This housing joins an elbow's reducer to a robot's forearm. Datum: the crossing of elbow axis z and forearm axis x; the forearm leaves toward −x.

- Reducer output: face at z = 45, 105 mm across, with twelve M6 threads and two 6 mm dowels on an 80 mm circle. Its seal needs a smooth face at z = 47, out to 141 across. In its middle a cable tube, 35 across, stands out to z = 42.5; the cable comes in through it.
- Fixed side: screw heads reach in to z = 58, out to 155 across. The other housing, 168 across, begins at z = 62.
- Forearm ring: shoulder at x = −93, 98 across; spigot 85.94 × 17 with eight M5 threads, 8 mm from the shoulder.
- A cap closes the far side at z = −32.
- Inside, a 5.6 mm cable lies in a coil of 38 mm radius.

Torque is 490 N m, 640 at peak, and it can act as bending on the neck. Outdoors; 20 a year.

A drum, a neck at right angles and a hollow for the cable would waste most of a milled block. I cast it in sand from A356, with a core for the inside, and machine only the seats. For 20 a year a pattern is enough.

The drum is 168 mm across, level with its neighbour, and stops 1 mm short of it. Its 157 mm recess leaves a 5.5 mm rim and clears the fixed screw heads. A 10 mm web takes the output screws. They are tightened from the cap's side through a 100 mm opening, since their heads span 90.

The neck is 98 outside and bored to 86. At 640 N m that gives 640 / 37.6 cm³ = 17 MPa, about 21 with the screw holes. It uses seven of the ring's eight threads, because the drum stands over the eighth. Cast walls are about 6 mm.

CAD program (build123d, mm):

```python
"""Second elbow yoke."""

import math
from bisect import bisect
from itertools import accumulate
from types import SimpleNamespace as Sizes
from build123d import *

OFFSET2 = 140
DOWEL_PLAY = 0.02
NECK_SCREW_Z = 8
BIG = Sizes(size=40, kit=40, od=175, flange=14, pcd=158, screw=6, body=140, pilot=147, depth=40, out=30, bore=46, shaft=55, out_d=118, out_pcd=88, out_screw=6, in_d=64, in_end=48,
            motor=115, stack=30, gap=87, rotor=70, coil=6.5, journal=60, bearing=(78, 10), brake=(110, 18), brake_pcd=96, tube=(40, 2), tube_bearing=(52, 7), dowel=(8, 20), skirt=170, band=182, neck=168)
MID = Sizes(size=32, kit=32, od=147, flange=11, pcd=132, screw=5, body=115, pilot=122, depth=32.5, out=25, bore=36, shaft=44, out_d=97, out_pcd=72, out_screw=5, in_d=54, in_end=40.5,
            motor=85, stack=26, gap=63, rotor=51, coil=5.5, journal=45, bearing=(58, 7), brake=(90, 16), brake_pcd=76, tube=(30, 2), tube_bearing=(42, 7), dowel=(6, 16), skirt=142, band=154, neck=142)
SMALL = Sizes(size=25, kit=25, od=115, flange=9, pcd=102, screw=4, body=90, pilot=95, depth=27.5, out=21, bore=29, shaft=35, out_d=76, out_pcd=57, out_screw=4, in_d=42, in_end=34.5,
              motor=70, stack=18, gap=51, rotor=40, coil=5, journal=35, bearing=(47, 7), brake=(84, 14), brake_pcd=66, tube=(25, 1.5), tube_bearing=(32, 4), dowel=(4, 12), skirt=117, band=132, neck=120)
CUP45 = Sizes(**{**vars(BIG), **dict(size="45C", od=180, pcd=164, body=148, pilot=155, out=37, out_d=124, out_pcd=96, out_screw=8, motor=140, gap=104, skirt=177)})
CUP40 = Sizes(**{**vars(MID), **dict(size="40C", od=160, pcd=146, body=128, pilot=135, out=29, out_d=105, out_pcd=80, out_screw=6, motor=115, gap=87, skirt=157)})
FLANGE_SCREWS = 12
MOTOR_FLANGE = 6
WEB = 10
NECK_SCREWS = 8
SLOT_PLAY, SPIGOT_ROOM = 2, 0.2
for s in (BIG, MID, SMALL, CUP45, CUP40):
    s.stack_top = -s.in_end - 3
    s.stack_end = s.stack_top - s.stack
    s.wall = s.stack_end - s.coil - 1.5
    s.tube_seat = s.wall + 2
    s.tail = s.wall - s.bearing[1] - 3
    s.brake_end = s.tail - s.brake[1]
ELBOW2_A = Sizes(drum=84, seam=78, back=-82, split=-42, step=-66, neck=93, neck_d=98, bore=86, drive=CUP40, driven=False, way=100, screws=57, disc=48, hood=0,
                 rows=[(-93, -49, 49, 49, 2), (-74, -51, 51, 52, 2.05), (-40, -64, 65, 68, 2.3), (0, -71, 73, 76, 2.7)])
ELBOW2_B = Sizes(drum=84, seam=OFFSET2 - 79, back=-67, split=-32, step=-64, neck=93, neck_d=98, bore=86, drive=CUP40, driven=True, way=100, screws=57, disc=26, hood=0,
                 rows=[(-93, -49, 49, 49, 2), (-73, -50, 50, 52, 2.05), (-38, -58, 54, 69, 2.4), (0, -63, 56, 76.5, 3)])
CAST_WALL = 5
CAP_SCREW_ANGLES = (0, 65, 130, 230, 295)
CAP_LIP = 11
NOTCH_DEPTH, NOTCH_LAND = 16, 4  # the cable notch ends short of the cap's step, so that the cap seals on a closed face
CAP_HEADS = {3: (5.5, 2.5), 4: (7, 3), 5: (8.5, 4), 6: (10, 5), 8: (13, 6), 10: (16, 8)}
CLEAR = {3: 3.4, 4: 4.5, 5: 5.5, 6: 6.6, 8: 9, 10: 11}
DOWN = (Align.CENTER, Align.CENTER, Align.MAX)
FLIP = Rot(180, 0, 0)


def polar(r, angle):
    return r * math.cos(math.radians(angle)), r * math.sin(math.radians(angle))


def circle_of(pcd, count, start=0):
    return [polar(pcd / 2, start + 360 * k / count) for k in range(count)]


def profile(points, plane=Plane.XY):
    """A face through corner points. A third number rounds that corner or, if negative, chamfers it."""
    spots, corners = [Vector(p[0], p[1]) for p in points], []
    for k, p in enumerate(points):
        here, size = spots[k], p[2] if len(p) > 2 else 0
        back, on = (spots[k - 1] - here).normalized(), (spots[(k + 1) % len(spots)] - here).normalized()
        half = math.radians(back.get_angle(on)) / 2
        leg = size / math.tan(half) if size > 0 else -size
        middle = here + (back + on).normalized() * (size / math.sin(half) - size) if size > 0 else None
        corners.append((here + back * leg, middle, here + on * leg))
    edges = []
    for (a, middle, b), following in zip(corners, corners[1:] + corners[:1]):
        if (a - b).length > 1e-6:
            edges.append(Edge.make_three_point_arc(a, middle, b) if middle else Edge.make_line(a, b))
        if (b - following[0]).length > 1e-6:
            edges.append(Edge.make_line(b, following[0]))
    return plane * Face(Wire(edges))


def oblong(length, width, radius=0, at=(0, 0)):
    return [(at[0] + i * length / 2, at[1] + j * width / 2, radius) for i, j in ((-1, -1), (1, -1), (1, 1), (-1, 1))]


def pad(points, start, end, plane=Plane.XY, mode=Mode.ADD):
    extrude(profile(points, plane.offset(start)), amount=end - start, dir=plane.z_dir, mode=mode)


def pocket(points, start, end, plane=Plane.XY):
    pad(points, start, end, plane, Mode.SUBTRACT)


def turn(points, mode=Mode.ADD, plane=Plane.XZ):
    """Revolves (radius, height) points about the plane's upright axis."""
    revolve(profile(points, plane), Axis(plane.origin, plane.y_dir), mode=mode)


def sleeve(bore, od, start, end, edge=0, mode=Mode.ADD):
    turn([(bore / 2, start, -edge * bool(bore)), (od / 2, start, -edge), (od / 2, end, -edge), (bore / 2, end, -edge * bool(bore))], mode)


def top(z, spots=((0, 0),)):
    """Seats for holes and screws; a seat's z points out of the metal."""
    return [Pos(x, y, z) for x, y in spots]


def bottom(z, spots=((0, 0),)):
    return [Pos(x, y, z) * FLIP for x, y in spots]


def around(radius, z, count, start=0):
    return [Rot(0, 0, start + 360 * k / count) * Pos(radius, 0, z) * Rot(0, 90, 0) for k in range(count)]


def on(frame, seats):
    return [frame * seat for seat in seats]


def drill(seats, d, depth):
    with Locations(*seats):
        Cylinder(d / 2, depth, align=DOWN, mode=Mode.SUBTRACT)


def countersink(seats, m, depth, proud=0):
    """For an ISO 10642 head, flush with the seat; proud: how far a cast face may stand over it."""
    r, head = CLEAR[m] / 2, 1.12 * m
    with Locations(*seats):
        add(Solid.revolve(profile([(0, -depth), (r, -depth), (r, r - head), (head + proud, proud), (0, proud)], Plane.XZ), 360, Axis.Z), mode=Mode.SUBTRACT)


def section(x, y0, y1, half, fullness, lean):
    """A rounded outline across x, from y0 to y1 along z and half to each side; both halves lean in from the parting for draft."""
    mid, wide, edges = (y0 + y1) / 2, (y1 - y0) / 2, []
    for high in (half, -half):
        turns = [k * math.pi / 400 for k in range(401)]
        rise = [abs(math.sin(t)) ** (2 / fullness) if 0 < k < 400 else 0 for k, t in enumerate(turns)]
        inward = min(lean * half, 0.6 * wide)
        fine = [Vector(x, high * r, mid + (wide - inward * r) * math.copysign(abs(math.cos(t)) ** (2 / fullness), math.cos(t))) for t, r in zip(turns, rise)]
        run = [0, *accumulate((b - a).length for a, b in zip(fine, fine[1:]))]
        spots = [(bisect(run, along := run[-1] * k / 12) - 1, along) for k in range(1, 12)]
        points = [fine[0], *(fine[i] + (fine[i + 1] - fine[i]) * ((along - run[i]) / (run[i + 1] - run[i])) for i, along in spots), fine[-1]]
        ways = [Vector(0, way * high, -inward).normalized() * (run[-1] / 12) for way in (1, -1)]
        edges.append(Edge.make_spline(points, ways, parameters=list(range(13)), scale=False))
    return Wire(edges)


def elbow_skin(e, wall=0.0):
    """The head of an elbow: a round neck that fills out into a barrel with a domed end. With wall, the room inside."""
    rows = []
    for a, b in zip(e.rows, e.rows[1:]):
        rows += [tuple(u + (v - u) * k / 2 for u, v in zip(a, b)) for k in range(2)]
    _, cap, seam, radius, fullness = e.rows[-1]
    rows = [(x, y0 + wall, y1 - wall, half - wall, n) for x, y0, y1, half, n in rows]
    for angle in (0, 12, 24, 36, 48, 58, 67, 75, 81, 86):
        x, half = polar(radius - wall, 90 - angle)
        shrink = math.cos(math.radians(angle)) ** (2 / 3.4)
        rows.append((x, (cap + wall) * shrink, (seam - wall) * shrink, half, fullness))
    return Solid.make_loft([section(*row, 0.02) for row in rows])


def flange_spots(s):
    return circle_of(s.pcd, FLANGE_SCREWS, 15)


def output_spots(s):
    return circle_of(s.out_pcd, FLANGE_SCREWS, 15)


def dowel_spots(s):
    return circle_of(s.out_pcd, 2)


def output_holes(s, face, at=Location()):
    """Screw holes, dowel hole and dowel slot in what sits on a reducer's output; face: the height from which they go down to it."""
    (slot, hole), width = dowel_spots(s), s.dowel[0] + DOWEL_PLAY
    drill(on(at, top(face, output_spots(s))), CLEAR[s.out_screw], face - s.out)
    drill(on(at, top(face, [hole])), width, face - s.out)
    pocket(oblong(width + SLOT_PLAY, width, width / 2, slot), s.out, face, Plane(at))


def output_recess(s):
    """Profile of what sits on a reducer's output, from the rim inward: the skirt round the seal, the face for its lip, then the recess for the spigot."""
    return [(s.skirt / 2, s.flange + 2, -0.5), (s.skirt / 2, s.out - 2), (s.out_d / 2 + SPIGOT_ROOM, s.out - 2, -0.5), (s.out_d / 2 + SPIGOT_ROOM, s.out)]


def neck_frame(e):
    """On the neck's end face, z along the link and away from the joint."""
    return Pos(-e.neck, 0, 0) * Rot(0, -90, 0)


def neck_seats(e, screws=NECK_SCREWS):
    """On the second elbow's thin necks the place under the drum, where bending brings no load, has no screw."""
    thin = e in (ELBOW2_A, ELBOW2_B)
    return on(neck_frame(e), around(e.neck_d / 2 - 0.6, -NECK_SCREW_Z, screws, 0 if thin else 180 / screws)[thin:])


def cartridge_frame(e):
    """Where the elbow's cartridge lies in this housing."""
    s = e.drive
    return Pos(0, 0, e.seam + s.flange + 2) * FLIP if e.driven else Pos(0, 0, e.seam - 1 - s.flange)


def neck_spots(e):
    """The two screws at a cast cap's neck end."""
    return [] if e.hood else [(e.step + 9, y) for y in (-20, 20)]


def cap_spots(e):
    return [polar(e.screws, angle) for angle in CAP_SCREW_ANGLES] + neck_spots(e)


def cap_side(e, gap=0.0):
    """All that lies on the cap's side of the split."""
    return Solid.make_box(300, 300, 100, Plane((e.step + gap, -150, e.split - 100)))


def elbow_outside(e, stock=0.0):
    """The housing as a full solid; stock lies on the drum's end and on the split."""
    ring = e.seam - (24 if e.driven else 38)
    with BuildPart() as head:
        add(elbow_skin(e))
        turn([(0, ring - 30), (e.drum - 14, ring - 30), (e.drum, ring), (e.drum, e.seam + stock), (0, e.seam + stock)])
        if e.hood:
            sleeve(0, 2 * e.hood, e.split - stock, 0)
        else:
            add(cap_side(e).moved(Pos(stock, 0, -stock)), mode=Mode.SUBTRACT)
    return head.part


def elbow_room(e):
    """What the core leaves: the inside of the head, between the cap's lip and the ring or web that takes the reducer."""
    s = e.drive
    roof = e.seam + s.flange + 2 - s.out - WEB - 2 if e.driven else e.seam - 1 - s.flange - MOTOR_FLANGE - 3 * s.screw - 3
    with BuildPart() as room:
        add(elbow_skin(e, CAST_WALL + 1))
        if e.hood:
            sleeve(0, 2 * (e.hood - CAST_WALL - 1), e.split, 0)
        pad([(17 - e.neck, -150), (150, -150), (150, 150), (17 - e.neck, 150)], e.split + CAP_LIP, roof, mode=Mode.INTERSECT)
        add(Solid.make_cylinder(e.bore / 2 - 3, 19, Plane(neck_frame(e) * Pos(0, 0, -18))))
        sleeve(0, e.way, e.split - 1, e.split + CAP_LIP + 2)
        if not e.driven:
            reach = min(e.way / 2 + NOTCH_DEPTH, -e.step - NOTCH_LAND)
            pad(oblong(reach, 20, 8, (-reach / 2, 0)), e.split - 1, e.split + CAP_LIP + 2)  # cable notch
    return room.part


e = ELBOW2_B

s, at = e.drive, cartridge_frame(e)
with BuildPart() as housing:
    add(elbow_outside(e))
    add(elbow_room(e), mode=Mode.SUBTRACT)
    drill([neck_frame(e)], e.bore, 18)
    countersink(neck_seats(e), 5, 9, 3.2)
    drill(bottom(e.split, cap_spots(e)), 4, CAP_LIP - 1)
    if e.driven:
        heads = (s.out_pcd + CAP_HEADS[s.out_screw][0] + 1) / 2
        turn([(0, s.flange + 1), (s.skirt / 2, s.flange + 1), *(p[:2] for p in output_recess(s)[1:]), (s.bore / 2, s.out), (s.bore / 2, s.out + WEB),
              (heads, s.out + WEB), (heads, s.out + WEB + 4), (0, s.out + WEB + 4)], Mode.SUBTRACT, Plane(at * Rot(90, 0, 0)))
        output_holes(s, s.out + WEB, at)
    else:
        drill(top(e.seam), s.od + 0.6, s.flange + 1 + MOTOR_FLANGE)
        drill(on(at, top(0)), s.pilot + 0.04, s.depth + 8)
        drill(on(at, top(-MOTOR_FLANGE, flange_spots(s))), s.screw, 3 * s.screw)

result = housing.part
```
